This part holds a worm reducer's two axes and its oil. Datum: the output axis (z) where it crosses the worm's plane. The worm lies along x at y -55.

- Bearing covers seat at z ±41.5 on shims of 1 mm, ground between 0.6 and 1.4: 92 mm spigots, eight M6 on 104 mm, threads 12 deep. A 91 mm wheel drops in.
- Worm axis: adapter face at x -77.5 with a 60 H8 recess and four M6 on a 60 mm square; a 47 mm seal; a 47 mm bearing sliding between x -64 and -44.5, where a DIN 472 circlip stops it; a 56 mm guide and M62 x 1.5 thread for the adjuster, whose collar jams on a face at x 77.5.
- M8 mounting about y -16.5: through bolts 120 x 155; on both sides parallel to the worm, threads 90 x 78 and bolts 125 x 96.
- The lower cover reaches z -55.5, or -55.9 on its thickest shim, and must clear the host's plate.
- Three M16 x 1.5 oil plugs.

Worm thrust is 3.5 kN. We need 600 a year.

The box needs stiff bores at right angles, a closed oil room and many bolting faces, so it is a cored sand casting in iron, machined afterwards. It is parted in the worm's plane, and its walls lean 1.5 degrees from there.

It stays in one piece, because a split in that plane would cut the worm's bearing bores. The wheel goes in through the 92 mm bore.

Walls are 8 mm, thicker round the plugs. Beyond x ±40 the iron closes round the worm's bearings. Under each cover a ring reaches down to z 24; the M6 holes end at z 27 and their drill points 1.5 mm lower, so about 1.5 mm of iron keeps the oil in.

Eight corner lugs carry the mounting holes. Their pads at z ±56 leave 0.5 mm under the lower cover with its nominal shim and 0.1 mm with the thickest, so they may not be milled low. In each lug the 120 x 155 and 125 x 96 holes cross, so it takes only one of the two bolts. Each lug has a milled seat behind it for a bolt head, 68 mm from the housing's middle. A 13 mm head reaches z ±54.5, and the flat runs past it to z ±55.6. The lug's back leans, so at 67.5 mm the flat would end at z ±51.2 and the head would stand 0.3 mm clear at its edge.

The adjuster's thread is 16.5 mm long and ends in a relief, so the tool runs out before the guide bore.

The model, in build123d:

```python
"""Housing."""

import math
from build123d import *

def tan(degrees):
    return math.tan(math.radians(degrees))


def cos(degrees):
    return math.cos(math.radians(degrees))


PITCH = {4: 0.7, 5: 0.8, 6: 1, 8: 1.25}  # ISO coarse threads
CLEARANCE = {5: 5.5, 6: 6.6, 8: 9}
RUN_OUT = 2  # pitches of drilled hole under a blind thread
MOUTH = 0.3  # countersink of a hole, a side
EDGE, FACE_EDGE = 0.5, 0.8  # broken edge; bevel where the adjuster boss's turned rim meets the cast boss
BREAK = 0.4
LEAD_OUT = (1.4, 0.5)
SEAT_G7 = 0.02  # play of a bearing ring that must slide
STOCK, DRAFT, BLEND = 2.5, 1.5, 2  # castings: machining stock, draft, edge radius
ON_FLATS, ON_CORNERS = range(0, 360, 45), [22.5 + 45 * k for k in range(8)]  # the octagon bosses' flats, and their corners, where the cover screws sit
ON_FACE = (Align.CENTER, Align.CENTER, Align.MIN)
CENTRES = 55
WORM_D = 33
SETTING_IN, SETTING_OUT = 4, 1.5  # travel of the worm, whose thread thickens by 0.03 a millimetre: 0.045 of scatter either way, and 0.075 more for wear
BALL_BEARING = (20, 47, 14)  # 6204
STOP_GROOVE_D, STOP_GROOVE_W, STOP_CLIP_W = 49.5, 1.85, 1.75  # DIN 472 for a bore of 47
PAD_Z, BODY_Z, BOSS_Z = 56, 39, 41.5  # corner pads, body and octagon bosses, each side of the worm's plane
BODY_X = 74.5
MIDDLE_Y, PAD_Y, BODY_Y = -16.5, 87.5, 84  # the housing's middle; long pads and end walls each side of it
PAD_X = 28.5  # inner edge of a long pad
LUG_X, LUG_DEPTH, LUG_DRAFT, LUG_BEVEL = 46.3, 19.5, 6, (1.5, 2.3)
GUSSET_RISE, GUSSET_BLEND, TAP_BOSS_R = 0.75, 1.5, 8.5
GUSSET_TOE = PAD_X + BODY_Z * tan(DRAFT)
OCTAGON, BOSS_BLEND, BOSS_FACE_D = 118, 1, 129
BOLT_X, BOLT_Y = 120, 155  # holes for M8 bolts along the output axis
CROSS_X, CROSS_Z = 125, 96  # M8 bolts through the lugs
FOOT_X, FOOT_Z, FOOT_DEPTH = 90, 78, 12  # M8 threads in the long pads
SEAT_X, SEAT_W, SEAT_L, SEAT_R, SEAT_Y, SEAT_Z = 62, 7.5, 21, 3.5, 68, 38.6  # milled seat for a bolt head behind each lug, deep enough to be flat under the whole head
END_X = 77.5  # adapter face and adjuster boss
ADAPTER, ADAPTER_R = 79, 6
RECESS_D, RECESS_DEPTH, ADAPTER_HOLES, ADAPTER_DEPTH = 60, 3, 60, 10  # motor adapter's pilot and four M6
ADJUSTER_BOSS_D, ADJUSTER_BOSS_X, TURNED_D, TURNED_X = 83, 69.5, 82, 75.5
MAIN_BORE, COVER_CIRCLE, COVER_THREAD = 92, 104, 12.4  # bore and depth of thread
WALL, ROOM_R, ROOM_BLEND = 8, 30, 4  # the oil room
BLOCK_X, BLOCK_Y = (-40, 40), -19  # walls thickened round the worm's bearings
RING_Z, RING_D = 24, 114  # walls thickened under the cover screws
PLUG_THREAD, PLUG_PITCH, PLUG_SPOT_D, PLUG_SUNK, PLUG_WALL = 16, 1.5, 25, 3.5, 14  # DIN 908
PLUG_BREAK = 0.6  # chamfer of a spot face's rim, 0.3 more or less as the wall leans
PLUG_TAP, PLUG_DRILL = 14.5, 17  # depths from the seat
VENT_Z = 15
DRAIN_Y = 22
DRAIN_Z = -23.5
PLUG_SEATS = LEVEL_SEAT, DRAIN_SEAT, VENT_SEAT = [  # with z up; in other mountings the vent plug takes the highest port
    Plane((0, MIDDLE_Y - BODY_Y + PLUG_SUNK, 0), x_dir=(1, 0, 0), z_dir=(0, -1, 0)),  # level: the worm dips 9, the wheel 4
    Plane((PLUG_SUNK - BODY_X, DRAIN_Y, DRAIN_Z), x_dir=(0, 1, 0), z_dir=(-1, 0, 0)),  # drain, at the room's floor
    Plane((0, MIDDLE_Y + BODY_Y - PLUG_SUNK, VENT_Z), x_dir=(1, 0, 0), z_dir=(0, 1, 0)),  # filler and vent, over the oil and far from the worm
]
WORM_AXIS = Plane((0, -CENTRES, 0), x_dir=(0, 1, 0), z_dir=(1, 0, 0))
FLOATING_SEAT_D = BALL_BEARING[1] + SEAT_G7
BALL_Z = -46
STOP_Z = BALL_Z + SETTING_OUT  # a circlip ends the outward travel; with the worm's circlip off, the adjuster screws the worm out of the bearing against it
ADJUSTER_D = 62
GUIDE_D = 56
GUIDE_END = 62
THREAD_RELIEF = 3
ADAPTER_FACE = Plane((-END_X, -CENTRES, 0), x_dir=(0, 1, 0), z_dir=(-1, 0, 0))
GUIDE_STOP = GUIDE_END - SETTING_IN  # the adjuster's thread meets this step at the end of its travel
BORE_RELIEF = (ADJUSTER_D + EDGE, GUIDE_STOP, GUIDE_STOP + THREAD_RELIEF)
STOP_GROOVE = (STOP_GROOVE_D, STOP_Z + STOP_CLIP_W - STOP_GROOVE_W, STOP_Z + STOP_CLIP_W)
COVER_BORE = [(MAIN_BORE, 0), (MAIN_BORE, BOSS_Z, (1, tan(30))), (BOSS_FACE_D, BOSS_Z), (BOSS_FACE_D, PAD_Z)]
WORM_BORE = [
    (RECESS_D + 2 * BREAK, -END_X), (RECESS_D, BREAK - END_X), (RECESS_D, RECESS_DEPTH - END_X), (FLOATING_SEAT_D, RECESS_DEPTH - END_X, (tan(30), 1)),
    (FLOATING_SEAT_D, BLOCK_X[0] + WALL), (WORM_D / 2, BLOCK_X[0] + WALL), (WORM_D / 2, BLOCK_X[1] - WALL),
    (GUIDE_D, BLOCK_X[1] - WALL), (GUIDE_D, GUIDE_STOP, LEAD_OUT), (ADJUSTER_D, GUIDE_STOP), (ADJUSTER_D, END_X)]
TURNED_BOSS = ([(2 * TURNED_D, TURNED_X), (2 * TURNED_D, END_X + 1)],
               [(TURNED_D, TURNED_X, FACE_EDGE), (TURNED_D, END_X - EDGE), (TURNED_D - 2 - 2 * EDGE, END_X + 1)])


def broken(corners):
    """The points of a closed outline with its chamfers cut. A pair gives a chamfer's two legs."""
    points = []
    for k, (d, z, *size) in enumerate(corners):
        if not size:
            points.append((d, z))
            continue
        legs = size[0] if isinstance(size[0], tuple) else size * 2
        for (d1, z1, *_), leg in zip((corners[k - 1], corners[(k + 1) % len(corners)]), legs):
            share = leg / math.hypot((d1 - d) / 2, z1 - z)
            points.append((d + (d1 - d) * share, z + (z1 - z) * share))
    return points


def outline(outside, inside=None):
    """The points round a turned piece's half section: up the outside and down the inside."""
    inside = inside or [(0, outside[0][1]), (0, outside[-1][1])]
    turned = [(*c[:2], c[2][::-1]) if len(c) > 2 and isinstance(c[2], tuple) else c for c in inside[::-1]]
    return broken(outside + turned)


def half_section(outside, inside=None):
    with BuildSketch(Plane.XZ) as section:
        with BuildLine():
            Polyline([(d / 2, z) for d, z in outline(outside, inside)], close=True)
        make_face()
    return section.sketch


def band(d0, d1, z0, z1):
    """The half section of a plain ring or groove."""
    return half_section([(d1, z0), (d1, z1)], [(d0, z0), (d0, z1)])


def drilled(d, depth):
    CounterSinkHole(d / 2, d / 2 + MOUTH, depth, counter_sink_angle=90)


def tapped(d, depth):
    drilled(d, depth)
    Hole((d - PITCH[d]) / 2, depth + RUN_OUT * PITCH[d])


def break_outline(face):
    """Breaks the edges round a machined face, but for those that lie in the parting."""
    chamfer([edge for edge in face.outer_wire().edges() if edge.center().Z > BREAK], BREAK)


def circle(d, angles, z=0):
    """Places on a bolt circle."""
    return [(d / 2 * cos(a), d / 2 * cos(a - 90), z) for a in angles]


def nearest(shapes, *points):
    return [min(shapes, key=lambda shape: shape.distance_to(point)) for point in points]


def lean(z):
    return z * tan(DRAFT)


def drafted(distance, x=0, y=0):
    """An upright plane that leans in from the parting."""
    return Plane((distance * x, distance * y, 0), z_dir=(x, y, tan(DRAFT)))


def lug_x(z):
    return LUG_X - (PAD_Z - z) * tan(LUG_DRAFT)


def lug_y(z):
    return PAD_Y - LUG_DEPTH - (PAD_Z - z) * tan(LUG_DRAFT)


def gusset_z(x):
    return BODY_Z + (x - GUSSET_TOE) * GUSSET_RISE


def plug_break_z(seat):
    """How far over a plug's seat the chamfer of its spot face begins."""
    return PLUG_SUNK - lean(abs(seat.origin.Z)) - PLUG_BREAK


def housing_corner():
    """An eighth of the casting about the housing's middle: body, long pad, lug, gusset and the boss over a thread."""
    front, top, heel = PAD_Y + STOCK + lean(PAD_Z), PAD_Z + STOCK, LUG_X + 4
    with BuildPart() as corner:
        with BuildSketch(Plane.XZ):
            Polygon((0, 0), (BODY_X, 0), (BODY_X - lean(BODY_Z), BODY_Z), (0, BODY_Z), align=None)
        extrude(amount=-BODY_Y)
        split(bisect_by=drafted(BODY_Y, y=1), keep=Keep.BOTTOM)
        with BuildPart():  # lug, with the round boss beside it
            with BuildSketch(Plane.XZ.offset(-front)) as lug:
                Polygon((FOOT_X / 2, 0), (BODY_X, 0), (BODY_X - lean(top), top), (lug_x(top), top), (lug_x(BODY_Z), BODY_Z), align=None)
                with Locations((FOOT_X / 2, FOOT_Z / 2)):
                    Circle(TAP_BOSS_R)
                fillet(nearest(lug.vertices(), (FOOT_X / 2, FOOT_Z / 2 + TAP_BOSS_R)), BLEND)
            extrude(amount=front - lug_y(0))
            split(bisect_by=Plane((0, lug_y(0), 0), z_dir=(0, -1, tan(LUG_DRAFT))), keep=Keep.BOTTOM)
        fillet(nearest(corner.edges(), (lug_x(PAD_Z), lug_y(PAD_Z), PAD_Z)), BLEND)
        fillet(nearest(corner.edges(), (BOLT_X / 2, lug_y(BODY_Z), BODY_Z)), BLEND)
        fillet(nearest(corner.edges(), (BODY_X, BODY_Y / 2, BODY_Z), (PAD_X / 2, BODY_Y, BODY_Z)), BLEND)
        with BuildPart() as gusset:  # long pad, rising into the gusset
            with BuildSketch(Plane.XZ.offset(-front)) as pad:
                Polygon((PAD_X, 0), (heel, 0), (heel, gusset_z(heel)), (GUSSET_TOE, BODY_Z), align=None)
                fillet(nearest(pad.vertices(), (GUSSET_TOE, BODY_Z)), BLEND)
            extrude(amount=LUG_DEPTH)
            ridge = (LUG_X, BODY_Y, gusset_z(LUG_X))
            split(bisect_by=Plane(ridge, z_dir=Vector(1, -1, 0).cross(Vector(1, 0, GUSSET_RISE))), keep=Keep.BOTTOM)
            fillet(nearest(gusset.edges(), (FOOT_X / 2, BODY_Y, gusset_z(FOOT_X / 2))), BLEND)
        fillet(nearest(corner.edges(), (PAD_X, BODY_Y, BODY_Z / 4)), GUSSET_BLEND)
        split(bisect_by=drafted(front, y=1), keep=Keep.BOTTOM)
        split(bisect_by=Plane((0, PAD_Y - LUG_BEVEL[0], PAD_Z), z_dir=(0, LUG_BEVEL[1], LUG_BEVEL[0])), keep=Keep.BOTTOM)
        bevel_ends = [(x, PAD_Y - LUG_BEVEL[0] / 2, PAD_Z - LUG_BEVEL[1] / 2) for x in (LUG_X, BODY_X - lean(PAD_Z))]
        fillet(nearest(corner.edges(), *bevel_ends), GUSSET_BLEND)
    return corner.part


def housing_half(corner):
    """The outside of the casting above its parting, with its machining stock."""
    end = END_X + STOCK + lean(BODY_Z)
    with BuildPart() as half:
        with Locations((0, MIDDLE_Y, 0)):
            add(corner)
        mirror(about=Plane.XZ.offset(-MIDDLE_Y))
        mirror(about=Plane.YZ)
        with BuildSketch(Plane.XY.offset(BODY_Z)):  # octagon boss
            RegularPolygon(OCTAGON / 2, 8, major_radius=False, rotation=ON_CORNERS[0])
        extrude(amount=BOSS_Z + STOCK - BODY_Z, taper=DRAFT)
        fillet(nearest(half.edges(), *circle(OCTAGON, ON_FLATS, BODY_Z)), BOSS_BLEND)
        with BuildPart():
            with BuildSketch(WORM_AXIS.offset(-end)) as adapter:  # square face for a motor adapter
                Trapezoid(ADAPTER, BODY_Z, 90 - DRAFT, align=(Align.CENTER, Align.MIN))
                fillet(adapter.vertices().group_by(Axis.Y)[-1], ADAPTER_R)
            extrude(amount=end - BODY_X + 2 * BLEND)
            with BuildSketch(Plane.XY.shift_origin(WORM_AXIS.origin)) as boss:  # round boss of the adjuster
                radius, back = ADJUSTER_BOSS_D / 2, ADJUSTER_BOSS_X
                Polygon((back, radius - WALL), (end, radius - WALL), (end, radius), (back + BLEND, radius), align=None)
                Polygon((BODY_X - BLEND, 0), (end, 0), (end, radius - WALL), (BODY_X - BLEND, radius - WALL), align=None)
                fillet(nearest(boss.vertices(), (back, radius)), BLEND)
            revolve(axis=Axis(WORM_AXIS.origin, WORM_AXIS.z_dir), revolution_arc=180)
            for way in (-1, 1):
                split(bisect_by=drafted(end, x=way), keep=Keep.BOTTOM)
    return half.part


def housing_room():
    """The oil room, as its core forms it."""
    side, front, back, top = BODY_X - WALL, MIDDLE_Y - BODY_Y + WALL, MIDDLE_Y + BODY_Y - WALL, BODY_Z - WALL
    with BuildPart() as room:
        with BuildSketch() as plan:
            Polygon((BLOCK_X[0], front), (BLOCK_X[1], front), (BLOCK_X[1], BLOCK_Y), (side, BLOCK_Y), (side, back), (-side, back),
                    (-side, BLOCK_Y), (BLOCK_X[0], BLOCK_Y), align=None)
            corners = plan.vertices().group_by(Axis.Y)
            fillet(corners[0] + corners[1], 2 * ROOM_BLEND + BLEND)
            fillet(plan.vertices().group_by(Axis.Y)[-1], ROOM_R)
        extrude(amount=top, taper=DRAFT)
        fillet(room.faces().sort_by(Axis.Z)[-1].edges(), ROOM_BLEND)
        revolve(half_section([(RING_D, RING_Z), (RING_D + 2 * (BODY_Z - RING_Z), BODY_Z)]), Axis.Z, mode=Mode.SUBTRACT)
        mirror(about=Plane.XY)
        with Locations(*[seat.offset(PLUG_SUNK - PLUG_WALL) for seat in PLUG_SEATS]):
            Cone(PLUG_SPOT_D / 2, PLUG_SPOT_D / 2 + WALL / 2, WALL, align=ON_FACE, mode=Mode.SUBTRACT)
    return room.part


def machined_corner():
    """The corner with its two pads and its three holes."""
    with BuildPart() as corner:
        add(housing_corner())
        Box(2 * END_X, 2 * PAD_Y, 2 * PAD_Z, mode=Mode.INTERSECT)
        for axis in (Axis.Y, Axis.Z):
            break_outline(corner.faces().sort_by(axis)[-1])
        with Locations((BOLT_X / 2, BOLT_Y / 2, PAD_Z)):
            drilled(CLEARANCE[8], PAD_Z)
        with Locations(Plane((CROSS_X / 2, PAD_Y, CROSS_Z / 2), z_dir=(0, 1, 0))):
            drilled(CLEARANCE[8], PAD_Y - SEAT_Y)
        with Locations(Plane((FOOT_X / 2, PAD_Y, FOOT_Z / 2), z_dir=(0, 1, 0))):
            tapped(8, FOOT_DEPTH)
    return corner.part


worm_axis = Axis(WORM_AXIS.origin, WORM_AXIS.z_dir)
with BuildPart() as housing:
    add(housing_half(machined_corner()))
    Box(2 * END_X, 4 * PAD_Y, 4 * PAD_Z, mode=Mode.INTERSECT)
    break_outline(housing.faces().sort_by(Axis.X)[0])
    with BuildSketch(Plane((0, MIDDLE_Y, SEAT_Z))):
        with GridLocations(2 * SEAT_X, 2 * SEAT_Y - SEAT_W, 2, 2):
            RectangleRounded(SEAT_L, SEAT_W, SEAT_R)
    extrude(amount=PAD_Z, mode=Mode.SUBTRACT)
    revolve(half_section(COVER_BORE), Axis.Z, mode=Mode.SUBTRACT)
    break_outline(housing.faces().filter_by(Plane.XY).sort_by_distance((0, 0, BOSS_Z))[0])
    with Locations(*circle(COVER_CIRCLE, ON_CORNERS, BOSS_Z)):
        tapped(6, COVER_THREAD)
    with Locations(ADAPTER_FACE):
        with GridLocations(ADAPTER_HOLES, ADAPTER_HOLES, 2, 2):
            tapped(6, ADAPTER_DEPTH)
    for section in (half_section(WORM_BORE), band(ADJUSTER_D - 1, *BORE_RELIEF), band(BALL_BEARING[1] - 1, *STOP_GROOVE), half_section(*TURNED_BOSS)):
        revolve(WORM_AXIS.location * section, worm_axis, mode=Mode.SUBTRACT)
    mirror(about=Plane.XY)
    add(housing_room(), mode=Mode.SUBTRACT)
    with Locations(*PLUG_SEATS):
        Cylinder(PLUG_SPOT_D / 2, 2 * PLUG_SUNK, align=ON_FACE, mode=Mode.SUBTRACT)
        Hole(PLUG_THREAD / 2, PLUG_TAP)
        Hole((PLUG_THREAD - PLUG_PITCH) / 2, PLUG_DRILL)
    with Locations(*[seat.offset(plug_break_z(seat)) for seat in PLUG_SEATS]):
        Cone(PLUG_SPOT_D / 2, PLUG_SPOT_D / 2 + PLUG_SUNK, PLUG_SUNK, align=ON_FACE, mode=Mode.SUBTRACT)

result = housing.part
```
